- Carries the battery and its neighbours in the middle of a drone's wing. 200 a year.
- x left, y = 0 trailing edge (nose negative), z up. Skins are glued on; the lower one's inside is at z = -9.2.
- Pack: 885 g, 35 N in turns; x -77 to 67, y -327 to -240, plus a 72 mm wide nose to y -349; z -8 to 33. It enters from below through an opening x ±91, y -294 to -216.
- Spar: 10 mm tube at y -210, z 13.5.
- Circuit board overhead: M2 at x 43 and -41.5, y -245.5 and -221.5, z 34.5.
- Battery plug: 8 x 32 x 16 mm at x 82, y -260, z -4 to 12.
- Foam pad between tray and pack: 27 x 12 mm at x 0, y -287.5, on top of the pack, squeezed from 5 to 3.5 mm.
- Ahead of the tray: a steel ring, its back at y -350.4.
- Hatch buttons: M3 at x ±49.5, y -211.5.
- Parachute cords: 100 N each at x ±40, y -185.5, z 3.
- Latch bracket: screws at x -9.7 and 20.7, y -186, seat z -4.5; 11 N down at x 0, y -184.5, constantly.

So many neighbours meet here that separate brackets would mean a jig for each, so one PA12 print holds them all.

The pack is about 108 mm long and its opening 78 mm, so it has to swing in nose first. Two 3 mm ribs cradle its nose with 0.5 mm of play. Two 2 mm guides, cut to the arc of the swing, keep it off the circuit board, which hangs from four 6 mm posts. The 1.5 mm side walls run up to the upper skin and serve as the wing's root ribs. The plug has its own pocket, open below.

The cords pull on 2 mm webs that wrap round the spar, so the load goes into the tube. Beside each 4 mm eye, 100 / ((10 - 4) x 2) = 8 MPa.

The latch bracket stands on two tongues, 6.7 mm wide and 2.3 mm thick. The one nearer the load takes 7.5 N of it, 5.6 mm from its root: 7.5 x 5.6 / 5.9 mm³ = 7 MPa. That is modest, but the load never lets up, so creep is still to be tested.

The model, in CadQuery:

```python
"""Battery tray."""

import math
import cadquery as cq

NOSE = -374
ROOT_CHORD, SWEEP = 362, 17
SKIN = 0.8
BOND = 0.1
BELLY = -10
FLOOR = BELLY + SKIN + BOND
LEDGE = FLOOR + 1.5
EDGE, TOP_RAMP, BELLY_RAMP = 0.6, 0.09, 0.15  # trailing edge: half thickness and slopes
CROWN = 0.094  # upper surface over chord
LIP, LIP_RADIUS = 33, 6  # length and radius of the leading edge's underside
NOSE_BLEND = 280
TIP_ROWS = [(0, 0), (345, 0), (370, 1), (381, 4), (389.5, 10), (394, 20), (397, 38), (400, 66), (403, 94), (404, 103), (406, 118), (412, 140)]  # x, chord lost
TIP_THINNING = [(0, 1), (365, 1), (385, 0.97), (397, 0.85), (403, 0.82), (413, 0.9)]  # x, share of the crown
BELLY_ROWS = [(0, 10), (300, 10), (370, 7.5), (403, 4.5), (413, 4)]  # x, depth
PROFILE = [(0, 0), (0.025, 0.35), (0.05, 0.49), (0.1, 0.68), (0.2, 0.9), (0.3, 0.98), (0.4, 0.95), (0.5, 0.82), (0.6, 0.62), (0.7, 0.39), (0.78, 0.23),
           (0.82, 0.18)]  # share of chord, of crown
HUMP_SPAN = [(0, 10), (80, 10), (140, 8), (250, 0), (413, 0)]  # extra depth over battery and camera
HUMP_CHORD = [(0, 0), (0.03, 0), (0.15, 1), (0.3, 1), (0.75, 0), (1, 0)]
NOSE_ROWS = [(-396, 0), (-386, 20), (NOSE, 25), (-355, 26), (-345, 26)]  # y, radius
CHIN_ROWS = [(-330, 24), (-310, 20), (-285, 15), (-250, -4), (-215, -20), (0, -55)]
SPINE_ROWS = [(-330, 30), (-310, 35), (-285, 36), (-250, 26), (-215, -20), (0, -55)]
NOSE_FLARE = [(-400, 1), (-376, 1), (-364, 0.9), (-350, 0.66), (-320, 0.4), (-290, 0.29), (-200, 0.25), (0, 0.25)]  # y, height over width
STATIONS = [0, 6, 12, 17, 21, 24, 27, 30, 34, 39, 45, 52, 60, 70, 82, 96, 112, 130, 150, 172, 196, 222, 248, 273, 296, 316, 333, 347, 359, 369, 377,
            383, 388, 392, 395, 397.5, 399.5, 401, 402.2, 403.2, 404.3, 405.6, 407.5, 410, 413]
SPAR_AT = (-210, 13.5)
SPAR_D = 10
SPAR_HOLE = 10.2
WALL = 1.5
ARM_PLANE = 3.6
ARM_TOP = 4.6
PROP_Y = -402
MOTOR_BACK = -44
CUP_OD = 38.8
CUP_FLOOR = 2.5
CUP_BACK = PROP_Y - MOTOR_BACK + CUP_FLOOR
TANG_T = 2
TANG_EYE = 4
TRIM_T = 5  # a steel ring behind the firewall balances the wing
BATTERY_BAY = ((-91, 91), (-294, -216))
BATTERY_BUTTONS = [(-49.5, -211.5), (49.5, -211.5)]
BUTTON_PEG, PEG_RADIUS, PEG_GROOVE = 2, 4.6, (2.4, 1.4)  # a peg in a groove stops each button when shut and when open
CELL_PITCH, CELL_R, CELL_LENGTH = 21.6, 11, 72  # 21700 cells in their sleeve
CELL_RISE = CELL_PITCH * math.sin(math.radians(60))
BATTERY_AT, BATTERY_PLAY = (-5, -294.5, 2.9), 0.5  # the middle of the second full row
SWING_AT = (-294, -60)
TRAY_X, TRAY_BACK, TRAY_END, SILL, SILL_X = 86, -218, -190.1, (-316, -301), 32
CRADLES, GUIDES = [(-17, -14), (14, 17)], [(-67, -65), (60, 62)]
PAD_Y = -287.5
PAD_SQUEEZED = 3.5
PLUG, PLUG_AT = (8.2, 32, 15.8), (81.6, -260, -4)  # a mated XT60 pair
POWER_AT = (-2.5, -233.5, 34.5)
POWER_HOLES = [(x, y) for x in (-45.5, 39) for y in (-12, 12)]
LATCH_GAP = 0.5
LATCH_AT = (0, -196, BELLY - LATCH_GAP + 2 * ARM_PLANE - ARM_TOP)
LATCH_FEET, LATCH_SCREW_Y, LATCH_SEAT = [(-13, -6.3), (17.3, 24)], -186, -4.5
LATCH_TONGUE = 2.3
LATCH_SCREWS = [(sum(xs) / 2, LATCH_SCREW_Y) for xs in LATCH_FEET]
BRIDLE_EYE = (40, -185.5, 3)
EYE_D = 10
BUTTON_LOBES = [(0, -1), (0, -1)]  # where the battery's buttons point when shut


def curve(rows):
    """A smooth curve through the rows that never overshoots them."""
    xs, ys = zip(*rows)
    rates = [(d - c) / (b - a) for a, b, c, d in zip(xs, xs[1:], ys, ys[1:])]
    slopes = [rates[0], *(2 * p * q / (p + q) if p * q > 0 else 0 for p, q in zip(rates, rates[1:])), rates[-1]]

    def value(x):
        if not xs[0] < x < xs[-1]:
            k = 0 if x <= xs[0] else -1
            return ys[k] + slopes[k] * (x - xs[k])
        k = sum(a <= x for a in xs) - 1
        h = xs[k + 1] - xs[k]
        t = (x - xs[k]) / h
        return (1 + 2 * t) * (1 - t) ** 2 * ys[k] + t * (1 - t) ** 2 * h * slopes[k] + t * t * (3 - 2 * t) * ys[k + 1] + t * t * (t - 1) * h * slopes[k + 1]

    return value


def blend(a, b, reach):
    """The larger of two values, with a fillet where they cross."""
    return max(a, b) + max(reach - abs(a - b), 0) ** 3 / (6 * reach * reach)


tip_loss, tip_thinning, belly_depth, hump_span, hump_chord, nose_flare = map(curve, (TIP_ROWS, TIP_THINNING, BELLY_ROWS, HUMP_SPAN, HUMP_CHORD, NOSE_FLARE))
profile = curve([(math.sqrt(u), v) for u, v in PROFILE + [(u, (1 - u) * TOP_RAMP / CROWN) for u in (0.85, 0.9, 0.95, 1)]])
nose_square = {side: curve([(y, r * abs(r)) for y, r in NOSE_ROWS + rows]) for side, rows in ((1, SPINE_ROWS), (-1, CHIN_ROWS))}


def chord(x):
    return ROOT_CHORD - math.hypot(x, 8 * max(1 - abs(x) / 40, 0) ** 2) * math.tan(math.radians(SWEEP)) - tip_loss(abs(x))


def height_squared(x, y, side):
    """Aerofoil and nose blended into one surface; negative ahead of the leading edge."""
    c = chord(x)
    s = y + c
    if s <= 0:
        foil = 2 * LIP_RADIUS * s
    elif side > 0:
        thinning = 1 - (1 - tip_thinning(abs(x))) * min(max((-y - 40) / 60, 0), 1)
        foil = (thinning * CROWN * c * profile(math.sqrt(s / c)) + hump_span(abs(x)) * hump_chord(s / c) + EDGE * min(s / c / 0.8, 1)) ** 2
    else:
        foil = blend(-belly_depth(abs(x)), BELLY_RAMP * y - EDGE, 4) ** 2 * (1 - max(1 - s / LIP, 0) ** 4)
    return blend(foil, nose_square[side](y) - (x * nose_flare(y)) ** 2, NOSE_BLEND)


def height(x, y, side):
    """From the chord plane to the upper (1) or lower (-1) surface."""
    if y > -5:
        return EDGE - y * (TOP_RAMP if side > 0 else BELLY_RAMP)
    return math.sqrt(max(height_squared(x, y, side), 0))


leading_edges = {}


def leading_edge(x):
    if x not in leading_edges:
        ahead, behind = -400, -60
        while behind - ahead > 1e-9:
            y = (ahead + behind) / 2
            ahead, behind = (ahead, y) if height_squared(x, y, -1) > 0 else (y, behind)
        leading_edges[x] = behind
    return leading_edges[x]


def surface_point(x, t, side, depth, end):
    """The point at t (0 to 1) from the leading edge to y = end, so deep under the surface."""
    def outside(x, t):
        y = leading_edge(x) + (end - leading_edge(x)) * t * t * (3 - t) / 2
        return cq.Vector(x, y, side * height(x, y, side) if t > 0 else 0)

    across = outside(x + 0.02, t) - outside(x - 0.02, t)
    along = outside(x, t + 0.002) - outside(x, t - 0.002) if t else cq.Vector(0, 0, side)
    return outside(x, t) - across.cross(along).normalized() * (depth * side)


def foil_edge(x, side, depth, end, count=36):
    points = [surface_point(x, k / count, side, depth, end) for k in range(count + 1)]
    if abs(x) == STATIONS[-1]:
        points = [cq.Vector(x, p.y, p.z) for p in points]
    return cq.Edge.makeSpline(points, parameters=[k / count for k in range(count + 1)])


SPAN = [-x for x in STATIONS[:0:-1]] + STATIONS


def room():
    """All that is inside the wing, less a glue line."""
    sections = []
    for x in SPAN:
        top, bottom = (foil_edge(x, side, SKIN + 0.7 * BOND, -10) for side in (1, -1))
        sections.append(cq.Wire.assembleEdges([top, cq.Edge.makeLine(top.endPoint(), bottom.endPoint()), bottom]))
    return cq.Workplane(obj=cq.Solid.makeLoft(sections))


def block(xs, ys, zs):
    middle = (sum(xs) / 2, sum(ys) / 2, sum(zs) / 2)
    return cq.Workplane(origin=middle).box(*(abs(b - a) for a, b in (xs, ys, zs)))


def rounds(places, d, span, plane="XY"):
    """Cylinders across a plane, at places given in its two coordinates."""
    return cq.Workplane(plane).workplane(offset=span[0]).pushPoints(places).circle(d / 2).extrude(span[1] - span[0])


def button_pegs():
    """Each stands a quarter turn from its button's lobe."""
    return [(x + PEG_RADIUS * dy, y - PEG_RADIUS * dx) for (x, y), (dx, dy) in zip(BATTERY_BUTTONS, BUTTON_LOBES)]


PACK_ENDS = (BATTERY_AT[0] - CELL_LENGTH - BATTERY_PLAY, BATTERY_AT[0] + CELL_LENGTH + BATTERY_PLAY)
PACK_BOTTOM = BATTERY_AT[2] - CELL_R
PAD_SEAT = BATTERY_AT[2] + CELL_RISE + CELL_R + PAD_SQUEEZED
SWING_R = math.dist(SWING_AT, (BATTERY_AT[1] + CELL_PITCH / 2, BATTERY_AT[2] + CELL_RISE)) + CELL_R + BATTERY_PLAY


def pack_shape(grow=0):
    """Four rows of two cells with a fifth row on top; in the middle, two single cells reach on into the nose."""
    half = CELL_PITCH / 2
    rows = [(-2 * half, 0), (4 * half, 0), (half, CELL_RISE)]
    nose = [(-4 * half, 0), (0, 0), (half, CELL_RISE), (-half, CELL_RISE)]
    pack = cq.Workplane()
    for x, length, cells in ((0, 2 * CELL_LENGTH, rows), (-BATTERY_AT[0], CELL_LENGTH, nose)):
        pack = pack.union(
            cq.Workplane("YZ", origin=(x, 0, 0)).polyline(cells).close()
            .offset2D(CELL_R + grow, "arc").extrude(length / 2 + grow, both=True)
        )
    return pack


side, top, front, nose = TRAY_X + WALL, 48, BATTERY_BAY[1][0], CUP_BACK + TRIM_T + 0.8
(spar_y, spar_z), (eye_x, eye_y, eye_z) = SPAR_AT, BRIDLE_EYE
posts = [(POWER_AT[0] - x, POWER_AT[1] + y) for x, y in POWER_HOLES]
window = (  # for the board's leads
    cq.Sketch()
    .polygon([(POWER_AT[1] + y, z) for y, z in [(-11.5, 33), (-11.5, 25), (0, 17), (12, 17), (12, 33), (-11.5, 33)]])
    .vertices().fillet(1.5)
)

tray = cq.Workplane()
for xs in CRADLES:  # two ribs cradle the pack's nose
    tray = tray.union(block(xs, (nose, PAD_Y + 7), (BATTERY_AT[2] + 5, top)))
tray = tray.union(block((CRADLES[0][0], CRADLES[1][1]), (nose, nose + WALL), (CUP_OD / 2, top)))
for xs in GUIDES:  # two more keep it off the power board as it swings
    tray = tray.union(block(xs, (PAD_Y + 7, TRAY_BACK), (-1, top)))
    tray = tray.cut(cq.Workplane("YZ", origin=(xs[0], 0, 0)).placeSketch(window).extrude(xs[1] - xs[0]))
tray = tray.union(block((GUIDES[0][0], GUIDES[1][1]), (PAD_Y + 7, PAD_Y + 9.5), (0, top)))
tray = tray.cut(pack_shape(BATTERY_PLAY).translate(BATTERY_AT))
tray = tray.cut(
    rounds([SWING_AT], 2 * SWING_R, (-side, side), "YZ")
    .intersect(block((-side, side), (BATTERY_AT[1] - CELL_PITCH / 2, TRAY_BACK), (-10, top)))
)
tray = (
    tray
    .union(block((CRADLES[0][0], CRADLES[1][1]), (PAD_Y - 7, PAD_Y + 7.5), (PAD_SEAT, PAD_SEAT + WALL)))
    .union(block((-side, side), SILL, (-25, PACK_BOTTOM - 0.05)))
    .cut(block((-SILL_X, SILL_X), SILL, (-25, PACK_BOTTOM - 2)))  # the motor's leads lie under the sill
)
for end, x in zip(PACK_ENDS, (-1, 1)):
    tray = (
        tray
        .union(block((end, end + x * WALL), SILL, (FLOOR, -1)))
        .union(block((end, x * side), (SILL[0], SILL[0] + WALL), (FLOOR, -1)))
        .union(block((x * TRAY_X, x * side), (SILL[0], TRAY_END), (FLOOR, top)))  # the side walls are the root ribs
        .union(block((x * TRAY_X, x * 94), (front - 4, TRAY_BACK + 6), (FLOOR, LEDGE)))
    )
tray = tray.union(block((-side, side), (TRAY_BACK, TRAY_END), (FLOOR, LEDGE)))
tray = tray.union(block((-side, side), (TRAY_BACK, TRAY_BACK + 1.2), (FLOOR, top)))
for x in (eye_x, -eye_x):
    tray = tray.union(block((x - TANG_T / 2, x + TANG_T / 2), (TRAY_BACK, TRAY_END), (spar_z, top)))
tray = tray.union(rounds(posts, 6, (POWER_AT[2], top)))
for x, _ in posts[::2]:
    tray = tray.union(block((x - 1.1, x + 1.1), (PAD_Y + 7, TRAY_BACK), (POWER_AT[2] + 2, top)))
tray = tray.intersect(room())
tray = tray.cut(rounds(posts, 3, (POWER_AT[2], top)))

# a boss for each button's insert, and the peg that stops the button and places the piece in the skin
tray = (
    tray
    .union(rounds(BATTERY_BUTTONS, 8, (FLOOR, FLOOR + 7)))
    .union(rounds(button_pegs(), 4, (FLOOR, FLOOR + 3)))
    .union(rounds(button_pegs(), BUTTON_PEG, (BELLY - PEG_GROOVE[1] + 0.3, FLOOR)))
    .cut(rounds(BATTERY_BUTTONS, 4, (FLOOR, FLOOR + 7)))
)

# the plug's pocket, open toward the hatch
(x, y, z), (width, length, high) = PLUG_AT, PLUG
tray = (
    tray
    .union(block((x - width / 2 - WALL, TRAY_X), (y - 8, y + 8), (z + 2, z + high + WALL)))
    .union(block((x + width / 2 - WALL, TRAY_X), (y - length / 2 - WALL, y + length / 2 + WALL), (z + 2, z + high)))
    .cut(block((x - width / 2 - 0.3, TRAY_X), (y - length / 2 - 0.3, y + length / 2 + 0.3), (z, z + high + 0.3)))
)

# two webs reach from the spar into the parachute's tub, with the eyes of the bridle's rear legs; the spar is bonded in the middle collar only
spar_r, eye_r = SPAR_D / 2 + 2.5, EYE_D / 2
tilt = math.atan2(eye_z - spar_z, eye_y - spar_y)
spread = math.acos((spar_r - eye_r) / math.dist(SPAR_AT, (eye_y, eye_z)))


def spar_rim(angle):
    return (spar_y + spar_r * math.cos(angle), spar_z + spar_r * math.sin(angle))


def eye_rim(angle):
    return (eye_y + eye_r * math.cos(angle), eye_z + eye_r * math.sin(angle))


for x in (eye_x, -eye_x):
    web = (
        cq.Workplane("YZ", origin=(x, 0, 0))
        .moveTo(*spar_rim(tilt + spread))
        .lineTo(*eye_rim(tilt + spread))
        .threePointArc(eye_rim(tilt), eye_rim(tilt - spread))
        .lineTo(*spar_rim(tilt - spread))
        .threePointArc(spar_rim(tilt + math.pi), spar_rim(tilt + spread))
        .close()
        .extrude(TANG_T / 2, both=True)
    )
    foot = (
        cq.Workplane("YZ", origin=(x, 0, 0))
        .polyline([(TRAY_END - 10, LEDGE), (TRAY_END, LEDGE), (TRAY_END, eye_z), (TRAY_END - 10, spar_z - 5)])
        .close()
        .extrude(TANG_T / 2, both=True)
    )
    tray = tray.union(web.union(foot))
tray = (
    tray
    .union(rounds([SPAR_AT], SPAR_D + 4.6, (-6, 6), "YZ"))
    .cut(rounds([(eye_y, eye_z)], TANG_EYE, (-eye_x - 2, eye_x + 2), "YZ"))
    .cut(rounds([SPAR_AT], SPAR_HOLE, (-side, side), "YZ"))
)
for x in (1, -1):
    tray = tray.cut(rounds([(-199.5, 1.5)], 14, (x * TRAY_X, x * side), "YZ"))  # for the leads to the servos, camera and modem, with their small plugs
tray = tray.cut(cq.Workplane("YZ", origin=(-side, 0, 0)).placeSketch(window).extrude(WALL))

for xs in LATCH_FEET:  # the latch's bracket stands on two tongues, which a driver reaches through the parachute's opening
    tray = tray.union(block(xs, (LATCH_AT[1] - 8, TRAY_END), (LEDGE, LATCH_SEAT)))
    tray = tray.union(block(xs, (TRAY_END, LATCH_SCREW_Y + 3.5), (LATCH_SEAT - LATCH_TONGUE, LATCH_SEAT)))
tray = tray.cut(rounds(LATCH_SCREWS, 2.4, (LEDGE, LATCH_SEAT)))
tray = tray.cut(block((LATCH_FEET[0][1], LATCH_FEET[1][0]), (LATCH_AT[1] - 6.3, TRAY_END), (FLOOR, LEDGE)))

result = tray
```
